A prosthetic foot's spring unit needs a lifelike right-foot cover, 240 mm long, that goes into a 24 cm shoe, is fitted with a shoehorn and stays on while a 100 kg wearer loads heel and forefoot with 1,330 N a step. Measured from the floor under the back of the heel, the unit's heel blade ends 8 mm forward, is 47 mm wide, has its lowest point 6 mm up and its tip's top 11 mm up; its toe blade is 56 mm wide, narrows over its last 65 mm to a rounded tip (it is 40 mm wide 20 mm short of its end), is lowest at 9.5 mm and ends 226 mm forward, 12.5 to 15.5 mm up; a metal column of up to 60 by 49 mm rises about 59 mm forward to a height of 72 mm and tilts 2 degrees back and 10.5 forward. The cover meets rain and grit, 600 are needed a year, and in this workshop any mould's slides draw only in straight lines.

The cover must stretch over the unit once and then grip it, so it is moulded in soft rubber with a 4 mm wall and sole. Under the ends of both blades it thickens into solid pads, because that is where the ground load passes. Each blade tip lies in a slot with 0.2 mm of play. A funnel leads the toe into its slot, and a lip inside the heel, a ramp above and a square ledge of about 3.5 mm below, snaps over the heel blade.

The mouth is an oval of about 78 by 52 mm, shaped to clear the tilting column. The hollow is far larger than that, and no straight slide can form it. It is moulded round a last of three loose cores, taken out one by one through the stretched mouth. The outside parts at the foot's widest line. Five toes with nails, an arch and ankle bones make it pass for a foot.

CAD program (FreeCAD, mm):

```python
"""Shell. Its origin lies on the floor under the back of the heel; x runs to the toes, y to the inner side.

The keel is the toe blade, the heel spring the heel blade, and the adapter the metal column.
The two springs' own numbers start from the face where they meet, midway between their bolts; WORN sets them in the shell.
"""

import math
import FreeCAD as App
import Part
from FreeCAD import Vector

KEEL_RISE = 9  # the keel's rear rises from the face where the two springs meet
KEEL_REAR, KEEL_TIP = -137, 66
KEEL_T_REAR, KEEL_T_LAND, KEEL_T_TIP = 8, 7, 3  # a waist of 6.2 lies between the rear and the land, which is built up round the bolts' holes
KEEL_KNEE, KEEL_KNEE_Z, KEEL_KNEE_R, KEEL_UNDER_R = -54.3, 5.7, 200, 300  # the corner of the top that is rounded to the waist
LAND_REAR, LAND_REAR_R, LAND_TOP_FRONT, LAND_FRONT = -14, 100, 28, 12  # the land's ends on top, and its front end underneath
TOE_LIFT = 7
KEEL_PLAN = [(KEEL_REAR, 22, 20), (-70, 28, 400), (24, 28, 125), (KEEL_TIP, 13, 17)]  # corners: x, half width, radius
HEEL_TIP, HEEL_FRONT = -147, 17
HEEL_T_LAND, HEEL_T_TIP, HEEL_T_FRONT = 6, 3, 4
HEEL_TIP_Z = -32
HEEL_TOP = [(-127, -31, 52), (-73, 0, 82)]  # the heel's pad and the arch: x, z, radius
HEEL_UNDER = [(-126, -34, 55), (-70.5, -HEEL_T_LAND, 80), (9, -HEEL_T_LAND, 10)]  # the front is bevelled to clear the insole
HEEL_PLAN = [(HEEL_TIP, 23.5, 21), (-90, 23.5, 200), (-40, 28, 200), (HEEL_FRONT, 28, 14)]
RIM_H, ROW_PITCH = 72, 20
SHELL_AXIS, SOLE_FLAT = (42, -2), 7
SKIN_ROWS = [
    (-30.5, 30.5, -3, 106, 12, 9, 1.9),
    (-31.5, 32, -2.5, 115, 13, -4, 2),
    (-33, 34.5, -1.5, 96, 18, -6, 2.4),
    (-35, 37, 0, 79, 20, -6, 2.6),
    (-35.5, 37, 1, 67, 20, -6, 2.5),
    (-35, 37.5, 0, 56, 16, 2, 2.2),
    (-35.5, 38, -1, 46, 13, 7, 2.1),
    (-37, 39, -1, 38, 11, 7, 2.5),
    (-37, 38.5, -1, 29.5, 10, 11, 2.5),
    (-34, 33.5, 1, 22, 10, 12, 2.8),
    (-20, 26, 3, 20, 10, 10, 3),
]
SKIN_ENDS = (0, 34, 200, 230)  # the heel is rounded between the first two, the forefoot between the others
PLAN_FULL, SOLE_FULL, POCKET_FULL, FOREFOOT_R = 2.2, 3.2, 3, 14
TOES = [
    (240.5, 15, 24, 25.5, 1.5, 21, 28, 15),
    (239, -2, 3, 17.5, 2.5, 17, 25.5, 8),
    (232.5, -14, -12.5, 16, 2, 16, 24, 7),
    (224, -22.5, -25.5, 14, 2, 13, 21, 6),
    (212, -33, -34, 12, 1.5, 12.5, 16, 4.5),
]
TOE_BEND, TOE_FREE, TOE_L, TOE_FULL, TOE_BLEND = 28, 40, 85, 2.4, 0.9
NAILS = [(231, 19.5, 23), (235.5, -1.5, 15.5), (229, -14, 14.5), (220.5, -24, 13), (209.5, -33.5, 12)]
NAIL_LEAN, NAIL_DEPTH = 20, 0.8
ANKLE_BONE, ANKLE_BONE_R = (45, -12.5, 66), 20.5
INNER_ANKLE, INNER_ANKLE_SPREAD, INNER_ANKLE_FULL = (73, 30, 70), (32, 16, 24), 2  # the inner side of the ankle is filled out round the adapter
ARCH, ARCH_SPREAD, ARCH_DEPTH = (98, 30, 0), (30, 22, 11), 8
CLEFT, CLEFT_SPREAD, CLEFT_DEPTH = (194, 9, 26), (9, 4.5, 8), 1.5  # the dimple behind the big toe
SKIN_BLEND, RIM_COLLAR = 1.3, 4
WALL, SOLE = 4, 4  # heel pad, toe pad and toes are solid: a push-off presses the toe pad with 1.6 MPa, and by 0.7
MOUTH_AT, MOUTH_LIP_R = (55, 0), 4  # the mouth's middle, and the radius with which its lip turns under into the wall
MOUTH_RADII = [36, 35, 34.5, 31, 27, 26, 28.5, 34.5, 44.5, 41, 34.5, 29.5, 26.5, 24.5, 24.5, 26.5, 31, 38]
WORN_AT, WORN_HEADING, WORN_PITCH = (158.5, 3.1, 14.3), 1, 11  # the springs' place in the shell: on a heel pad of 6 and a toe pad of 9.5, their middle 2.5 over the insole
HEEL_PAD_TO, TOE_PAD_FROM, PAD_RAMP, PAD_KERB = 50, 183, 5, 1  # each spring lies in a bed, sunk in its pad
SLOT_PLAY = 0.2  # the beds run on as slots that fit the springs' tips
TOE_POCKET_AT, TOE_POCKET_L, TOE_POCKET_W, TOE_FUNNEL = (165, 3.5), 51, 80, 45  # leads the keel's toe into its slot
HEEL_LIP, HEEL_LIP_AT, HEEL_LIP_SPREAD = 8, (8, 0, 12), (14, 60, 9)  # a ramp from above, and a square ledge of about 3.5 over the heel spring's tip


def tan(degrees):
    return math.tan(math.radians(degrees))


def sin(degrees):
    return math.sin(math.radians(degrees))


def cos(degrees):
    return math.cos(math.radians(degrees))


def rounded_line(points, radii, close=False):
    """Edges from point to point, with an arc at each corner."""
    arcs = []
    for k, radius in enumerate(radii, 0 if close else 1):
        corner = points[k]
        back = (points[k - 1] - corner).normalize()
        ahead = (points[(k + 1) % len(points)] - corner).normalize()
        half = back.getAngle(ahead) / 2
        reach = radius / math.tan(half)
        middle = corner + (back + ahead).normalize() * (radius / math.sin(half) - radius)
        arcs.append((corner + back * reach, middle, corner + ahead * reach))
    edges, at = [], arcs[-1][2] if close else points[0]
    for start, middle, end in arcs:
        edges += [Part.makeLine(at, start), Part.Arc(start, middle, end).toShape()]
        at = end
    if not close:
        edges.append(Part.makeLine(at, points[-1]))
    return edges


def keel_face(rear_z, corners, front, tip_z):
    """The keel's top or underside from the side, in x and z: slope, knee, land and toe."""
    points = [Vector(x, 0, z) for x, z in [(KEEL_REAR, rear_z), *[c[:2] for c in corners], front]]
    edges = rounded_line(points, [c[2] for c in corners])
    # the toe's arc leaves the land level
    start, tip = points[-1], Vector(KEEL_TIP, 0, tip_z)
    chord = tip - start
    middle = start + Vector(1, 0, math.tan(math.atan2(chord.z, chord.x) / 2)) * (chord.Length / 2)
    return Part.Wire(edges + [Part.Arc(start, middle, tip).toShape()])


def keel_faces():
    rear_z, tip_z = KEEL_KNEE_Z + (KEEL_KNEE - KEEL_REAR) * tan(KEEL_RISE), KEEL_T_LAND + TOE_LIFT
    under_z = rear_z - KEEL_T_REAR / cos(KEEL_RISE)
    top = keel_face(rear_z, [(KEEL_KNEE, KEEL_KNEE_Z, KEEL_KNEE_R), (LAND_REAR, KEEL_T_LAND, LAND_REAR_R)], (LAND_TOP_FRONT, KEEL_T_LAND), tip_z)
    return top, keel_face(under_z, [(KEEL_REAR + under_z / tan(KEEL_RISE), 0, KEEL_UNDER_R)], (LAND_FRONT, 0), tip_z - KEEL_T_TIP)


def heel_face(front_z, corners, tip_z):
    """The heel spring's top or underside from the side: tip, pad, arch and land."""
    points = [Vector(x, 0, z) for x, z in [(HEEL_TIP, tip_z), *[c[:2] for c in corners], (HEEL_FRONT, front_z)]]
    return Part.Wire(rounded_line(points, [c[2] for c in corners]))


def heel_faces():
    return heel_face(0, HEEL_TOP, HEEL_TIP_Z), heel_face(-HEEL_T_FRONT, HEEL_UNDER, HEEL_TIP_Z - HEEL_T_TIP)


def plan_view(corners):
    """A spring's outline from above, alike on both sides."""
    around = [(x, -y, r) for x, y, r in corners] + corners[::-1]
    return Part.Face(Part.Wire(rounded_line([Vector(x, y, 0) for x, y, _ in around], [c[2] for c in around], close=True)))


def fair_shares(at):
    """The four rows nearest to a place between them, each with its share in a fair curve."""
    k, t = divmod(at, 1)
    shares = ((1 - t) ** 3, 3 * t**3 - 6 * t * t + 4, 3 * (t + t * t - t**3) + 1, t**3)
    return [(int(k) + j, share / 6) for j, share in enumerate(shares, -1)]


def section_at(x):
    near, shares = zip(*[(SKIN_ROWS[min(max(k, 0), len(SKIN_ROWS) - 1)], share) for k, share in fair_shares(x / ROW_PITCH - 1)])
    return [sum(share * value for share, value in zip(shares, column)) for column in zip(*near)]


def mouth_form(x, y, z):
    x, y, count = x - MOUTH_AT[0], y - MOUTH_AT[1], len(MOUTH_RADII)
    off = math.hypot(x, y) - sum(share * MOUTH_RADII[k % count] for k, share in fair_shares(math.atan2(y, x) / math.tau * count))
    flare = max(RIM_H - z, 0) / MOUTH_LIP_R
    return (off - MOUTH_LIP_R * flare**2 / 2) / math.hypot(1, flare)


def foot_form(x, y, z):
    y0, y1, z0, z1, mid, crown, full = section_at(x)
    back, heel, ball, front = SKIN_ENDS
    middle, high = (y0 + y1) / 2, (z - mid) / ((z1 if z > mid else z0) - mid)
    if z > mid:
        middle += (crown - middle) * min(high, 1.3) ** 2
    across = abs(y - middle) / ((y1 - y0) / 2)
    along = max((heel - x) / (heel - back), (x - ball) / (front - ball), 0)
    return FOREFOOT_R * (((along**PLAN_FULL + across**PLAN_FULL) ** (full / PLAN_FULL) + high ** (full if z > mid else SOLE_FULL)) ** (1 / full) - 1)


def toe_form(toe, x, y, z):
    tip_x, tip_y, root_y, width, under, tip_top, root_top, _ = toe
    behind = tip_x - x
    bend = math.tanh(max(behind, -5) / TOE_BEND)
    top = tip_top + (root_top - tip_top) * bend
    along = max(1 - behind / (0.55 * width), (behind - TOE_FREE) / (TOE_L - TOE_FREE), 0)
    across = abs(y - tip_y - (root_y - tip_y) * bend) / (width / 2)
    high = abs(2 * z - top - under) / (top - under)
    return ((along**TOE_FULL + across**TOE_FULL + high**TOE_FULL) ** (1 / TOE_FULL) - 1) * width / 2


def blend(distances, radius):
    """Forms joined with a fillet."""
    least = min(distances)
    return least - radius * math.log(sum(math.exp((least - d) / radius) for d in distances))


def swell(at, spread, *point):
    """1 at a place, fading to 0 around it."""
    return math.exp(-sum(((p - a) / s) ** 2 for p, a, s in zip(point, at, spread)))


def skin(x, y, z):
    """Foot, arch, toes and ankle bones; the ankle turns upright at the rim."""
    z -= RIM_COLLAR * math.exp((z - RIM_H) / RIM_COLLAR)
    foot = foot_form(x, y, z) + ARCH_DEPTH * swell(ARCH, ARCH_SPREAD, x, y, z) - INNER_ANKLE_FULL * swell(INNER_ANKLE, INNER_ANKLE_SPREAD, x, y, z)
    toes = blend([toe_form(toe, x, y, z) for toe in TOES], TOE_BLEND)
    bone = 0.4 * (math.dist((x, y, z), ANKLE_BONE) - ANKLE_BONE_R)
    return blend([foot, toes, bone], SKIN_BLEND) + CLEFT_DEPTH * swell(CLEFT, CLEFT_SPREAD, x, y, z)


WORN = App.Placement(Vector(*WORN_AT), App.Rotation(Vector(0, 0, 1), WORN_HEADING) * App.Rotation(Vector(0, 1, 0), WORN_PITCH))


def slot_levels(faces, tip):
    """Floor and roof of a spring's slot in the shell: under its lowest place, and just over its tip."""
    top, under = (face.transformed(WORN.toMatrix()) for face in faces)
    return under.optimalBoundingBox().ZMin, sorted(top.Vertexes, key=lambda v: v.X)[tip].Z + SLOT_PLAY


HEEL_PAD, HEEL_LEDGE = slot_levels(heel_faces(), 0)
TOE_PAD, TOE_ROOF = slot_levels(keel_faces(), -1)


def room(x, y, z):
    """What lies a wall's thickness inside the skin, under the mouth, above the insole and behind the solid toes."""
    depth = skin(x, y, z)
    depth /= math.hypot(skin(x + 0.05, y, z) - depth, skin(x, y + 0.05, z) - depth, skin(x, y, z + 0.05) - depth) / 0.05
    wall = WALL + HEEL_LIP * swell(HEEL_LIP_AT, HEEL_LIP_SPREAD, x, y, z)
    insole = SOLE + sum((pad + PAD_KERB - SOLE) * (1 + math.tanh(on / PAD_RAMP)) / 2 for pad, on in ((HEEL_PAD, HEEL_PAD_TO - x), (TOE_PAD, x - TOE_PAD_FROM)))
    along, across = max(x - TOE_POCKET_AT[0], 0) / TOE_POCKET_L, abs(y - TOE_POCKET_AT[1]) / (TOE_POCKET_W / 2)
    pocket = ((along**POCKET_FULL + across**POCKET_FULL) ** (1 / POCKET_FULL) - 1) * TOE_POCKET_W / 2
    funnel = (z - TOE_ROOF) * cos(TOE_FUNNEL) + (x - TOE_POCKET_AT[0] - TOE_POCKET_L) * sin(TOE_FUNNEL)
    return -blend([-depth - wall, z - insole, -pocket, -funnel, -mouth_form(x, y, z)], 0.5)


def meridian(form, heading, top, brim, above, below):
    """Points on a form from the rim to the sole, in an upright plane through the shell's axis: so many above and below the brim, where it turns under."""

    def place(p):
        return SHELL_AXIS[0] + p.real * math.cos(heading), SHELL_AXIS[1] + p.real * math.sin(heading), p.imag

    def settle(p):
        for _ in range(2):
            off = form(*place(p))
            normal = complex(form(*place(p + 0.001)) - off, form(*place(p + 0.001j)) - off) / 0.001
            p -= off * normal / abs(normal) ** 2
        return p, normal / abs(normal)

    def along(s):
        k = next((k for k, length in enumerate(run) if length > s), len(run) - 1)
        return place(settle(path[k - 1] + (path[k] - path[k - 1]) * (s - run[k - 1]) / (run[k] - run[k - 1]))[0])

    r = 30
    for _ in range(25):
        r -= 1.5 * form(*place(complex(r, top)))
    path, normal, step = [complex(r, top)], 1, 0.5
    while path[-1].real > SOLE_FLAT:
        point, new = settle(path[-1] - 1j * normal * step)
        if abs(new - normal) > 0.2 and step > 0.1:
            step /= 2
        else:
            path.append(point)
            normal, step = new, min(1.3 * step, 2)
    run = [0]
    for a, b in zip(path, path[1:]):
        run.append(run[-1] + abs(b - a))
    over = [p.imag - brim[0] - brim[1] * place(p)[1] for p in path]
    k = next(k for k, height in enumerate(over) if height < 0)
    turn = run[k] - (run[k] - run[k - 1]) * over[k] / (over[k] - over[k - 1])
    under = run[-1] - turn - (SOLE_FLAT - path[-1].real)
    down = [k + (turn - above) * t**3 * (10 - 15 * t + 6 * t * t) for k in range(1, above + 1) for t in [k / above]]
    down += [turn + k + (under - below) * t**3 * (2.5 - 1.5 * t) for k in range(1, below + 1) for t in [k / below]]
    return [place(path[0]), *map(along, down)]


def ring_through(points):
    """A closed curve in two stretches, round the forefoot and round the heel."""
    k = len(points) // 10
    edges = []
    for stretch in (points[k : 1 - k], points[-k:] + points[: k + 1]):
        curve = Part.BSplineCurve()
        curve.interpolate(Points=[Vector(*p) for p in stretch], Parameters=[float(j) for j in range(len(stretch))])
        edges.append(curve.toShape())
    return Part.Wire(edges)


def lofted(form, around, *down):
    """A form as one solid, lofted through rings from the rim to a small flat in the sole. The rings' points crowd at the toes."""
    headings = [2 * math.atan(0.2 * math.tan(math.pi * ((k + 0.5) / around - 0.5))) for k in range(around)]
    *rings, last = zip(*[meridian(form, heading, *down) for heading in headings])
    sole = sum(p[2] for p in last) / around
    return Part.makeLoft([ring_through(ring) for ring in (*rings, [(x, y, sole) for x, y, _ in last])], True, False, False, 8)


def shell_outside():
    foot = lofted(skin, 200, RIM_H, (11, 0.12), 28, 18)
    lean = App.Rotation(Vector(0, 1, 0), NAIL_LEAN)
    nail_bed = foot.translated(lean.multVec(Vector(0, 0, -NAIL_DEPTH)))
    outside = foot.cut(Part.makeBox(400, 200, 50, Vector(-50, -100, -50)))
    for at, toe in zip(NAILS, TOES):
        x, y = 0.85 * toe[-1] / 2, toe[-1] / 2
        corners = [Vector(-x, -y, -5), Vector(x, -y, -5), Vector(x, y, -5), Vector(-x, y, -5)]
        outline = Part.Face(Part.Wire(rounded_line(corners, [0.36 * toe[-1]] * 4, close=True)))
        nail = outline.extrude(Vector(0, 0, 10)).transformed(App.Placement(Vector(*at), lean).toMatrix())
        outside = outside.cut(nail.cut(nail_bed))
    return outside


def spring_slot(corners, x0, x1, floor, roof):
    """A spring's outline as it is worn, with its play, between two levels and two places along the shell."""
    outline = plan_view(corners).makeOffset2D(SLOT_PLAY)
    slot = outline.translated(Vector(0, 0, -50)).extrude(Vector(0, 0, 100)).transformed(WORN.toMatrix())
    return slot.common(Part.makeBox(x1 - x0, TOE_POCKET_W, roof - floor, Vector(x0, -TOE_POCKET_W / 2, floor)))


def shell_room():
    hollow = lofted(room, 120, RIM_H + 1, (13, 0.07), 26, 20)
    heel_slot = spring_slot(HEEL_PLAN, 0, HEEL_PAD_TO + 1, HEEL_PAD, HEEL_LEDGE)
    toe_slot = spring_slot(KEEL_PLAN, TOE_PAD_FROM - 1, TOES[0][0], TOE_PAD, TOE_ROOF)
    return hollow.fuse([heel_slot, toe_slot])


outside, inside = shell_outside(), shell_room()

result = outside.cut(inside)
Part.show(result)
```
